When someone pushes our 45 kg reception robot past its castors, a foot under the front rim has to catch it. Design that foot.

It fixes under a steel base plate 8 mm thick, whose underside is 56 mm above the floor. The plate has a 9 mm hole for it, 227 mm ahead of the wheel axle and 52 mm to the side. The front castors touch the floor 146 mm ahead of the axle.

The foot should sit as near the floor as it can, yet clear the foot of a 1:12 ramp as the castors reach it. It may take the whole weight, 441 N, and a sideways scrape of 130 N. Hall floors must not be scratched. We need 400 a year.

The ramp sets the length. The foot's front edge is about 234 mm ahead of the axle, so the ramp has risen (234 − 146) / 12 = 7.3 mm under it when the castors arrive. A gap of 6 mm would strike; I take 8 mm, which makes the skid 48 mm long.

Acetal slides on hard floors without scratching them, and it turns cleanly from 20 mm rod. A 3 mm bevel lets the foot ride over small edges and leaves a 14 mm flat. The foot lands tipped, though: the robot turns about its castors until the 8 mm gap closes 88 mm ahead of them, which is about 5°, so the flat's front edge takes the weight. At acetal's yield of about 65 MPa that edge flattens until 441 / 65 = 7 mm² bears, a dent of about 0.1 mm, which does no harm.

An M8 screw comes down through the plate. The thread is 20 mm deep in a 25 mm drilling, so a 25 mm screw engages 17 mm. The scrape bends the top section, beside the thread, with 130 × 48 / 765 = 8 MPa, which acetal carries easily.

CAD program (FreeCAD, mm):

```python
"""Front skid, upright on its own axis: z = 0 is its lower face, 8 mm above the floor, and its top meets the base plate."""

import FreeCAD as App
import Part
from FreeCAD import Vector


def bore(top, d, depth, proud=1):
    """A hole's room, down from a point."""
    return Part.makeCylinder(d / 2, depth + proud, top - Vector(0, 0, depth))


EDGE = 0.5  # chamfer on turned pieces
BASE = Vector(0, 0, 56)
SKID_D = 20
SKID_BEVEL = 3
SKID_THREAD = 20
SKID_DRILL_DEPTH = 25
FRONT_SKID_L = BASE.z - 8

POST_DRILL = 6.8

length = FRONT_SKID_L

skid = Part.makeCylinder(SKID_D / 2, length)
skid = skid.makeChamfer(SKID_BEVEL, [e for e in skid.Edges if abs(e.CenterOfMass.z) < 1e-4])
skid = skid.makeChamfer(EDGE, [e for e in skid.Edges if abs(e.CenterOfMass.z - length) < 1e-4])

top = Vector(0, 0, length)
skid = skid.cut(bore(top, 8, SKID_THREAD))
skid = skid.cut(bore(top, POST_DRILL, SKID_DRILL_DEPTH))

result = skid
Part.show(result)
```
